This is the rear crosspiece of a wheeled instrument trolley, 760 mm wide over two 3 mm end caps. Two side members and a spine, each 120 mm wide and 60 mm high with 8 mm T-slots, butt against its front face at 0 and ±320 mm from its middle, flush above and below. A push handle stands on it at ±320 mm: each leg ends in a round peg, 19.6 mm across and 57.8 mm long, drawn down by an M10 screw from below. People push with 200 N, 571 mm above the top face. Caster plates below, and a connector box behind, need M6 fixing points that can shift along the piece. Indoor use; 20 a year.

The neighbours are slotted profile, so the same 60 × 120 mm section in 6063-T6 meets them flush, and its slots give every movable fixing point without drilling. It is sawn to 754 mm, which leaves 3 mm for each cap.

Only the handle needs machining. At each peg a 20 mm hole goes 36 mm down, through the top wall and the middle web, and an 11 mm hole in the lower wall passes the M10 screw. The peg's end rests on that lower wall.

Each leg brings 200 × 0.571 / 2 = 57 N m. Between top wall and web, 28.9 mm apart, that is about 2.0 kN, or 50 MPa on the 2 mm web. The profile carries this without an insert. Clear anodising finishes it.

CAD program (CadQuery, mm):

```python
"""Rear member."""

import cadquery as cq

CLEARANCE = {3: 3.4, 4: 4.5, 5: 5.5, 6: 6.6, 10: 11}


def both(size, middle=0):
    return [middle - size, middle + size]


TROLLEY_W = 760
PROFILE_W, PROFILE_H, PROFILE_R = 120, 60, 3
PROFILE_WALL, PROFILE_WEB, PROFILE_BOSS, PROFILE_CORE = 2.2, 2, 13.5, 8.5
SLOT_AT = PROFILE_W / 4
SLOT_W, SLOT_LIP, SLOT_ROOM, SLOT_FLANK, SLOT_FLOOR, SLOT_DEPTH = 8.2, 2.5, 16.5, 5.5, 9.5, 9.5  # slot 8
CAP_T = 3
END_L = TROLLEY_W - 2 * CAP_T
SIDE_X = (TROLLEY_W - PROFILE_W) / 2
SOCKET_D, SOCKET_DEPTH = 20, 36


def symmetric(half):
    """A closed outline from its right half, given from the bottom up."""
    return half + [(-a, b) for a, b in reversed(half)]


def slot_outline(wall=0):
    """Slot 8 with its mouth at the origin, or with a wall the cup of metal round it."""
    mouth = [(SLOT_ROOM / 2 + wall, 0)] if wall else [(SLOT_W / 2, 0), (SLOT_W / 2, SLOT_LIP), (SLOT_ROOM / 2, SLOT_LIP)]
    return symmetric(mouth + [(SLOT_ROOM / 2 + wall, SLOT_FLANK + wall / 2), (SLOT_FLOOR / 2 + wall / 2, SLOT_DEPTH + wall)])


def end_plane(length):
    return cq.Workplane("YZ", origin=(-length / 2, 0, 0))


def profile(length):
    slots = [(y, -side * PROFILE_H / 2, 90 - 90 * side) for y in both(SLOT_AT) for side in (1, -1)]
    slots += [(side * PROFILE_W / 2, 0, 90 * side) for side in (1, -1)]

    cavity = (
        end_plane(length)
        .rect(PROFILE_W - 2 * PROFILE_WALL, PROFILE_H - 2 * PROFILE_WALL)
        .extrude(length)
        .edges("|X")
        .fillet(1)
    )
    body = (
        end_plane(length)
        .rect(PROFILE_W, PROFILE_H)
        .extrude(length)
        .edges("|X")
        .fillet(PROFILE_R)
        .cut(cavity)
        .union(end_plane(length).rect(PROFILE_W, PROFILE_WEB).extrude(length))
        .union(end_plane(length).rarray(2 * SLOT_AT, 1, 2, 1).rect(PROFILE_WEB, PROFILE_H).extrude(length))
        .union(end_plane(length).rarray(2 * SLOT_AT, 1, 2, 1).circle(PROFILE_BOSS / 2).extrude(length))
        .cut(end_plane(length).rarray(2 * SLOT_AT, 1, 2, 1).circle(PROFILE_CORE / 2).extrude(length))
    )

    cup = end_plane(length).polyline(slot_outline(PROFILE_WEB)).close().extrude(length)
    slot = end_plane(length).polyline(slot_outline()).close().extrude(length)
    for y, z, angle in slots:
        body = body.union(cup.rotate((0, 0, 0), (1, 0, 0), angle).translate((0, y, z)))
        body = body.cut(slot.rotate((0, 0, 0), (1, 0, 0), angle).translate((0, y, z)))
    return body


length = END_L
socket_points = [(x, 0) for x in both(SIDE_X)]

sockets = (
    cq.Workplane("XY", origin=(0, 0, PROFILE_H / 2))
    .pushPoints(socket_points)
    .circle(SOCKET_D / 2)
    .extrude(-SOCKET_DEPTH)
)
screw_holes = (
    cq.Workplane("XY", origin=(0, 0, -PROFILE_H / 2))
    .pushPoints(socket_points)
    .circle(CLEARANCE[10] / 2)
    .extrude(PROFILE_WALL)
)

result = profile(length).cut(sockets).cut(screw_holes)
```
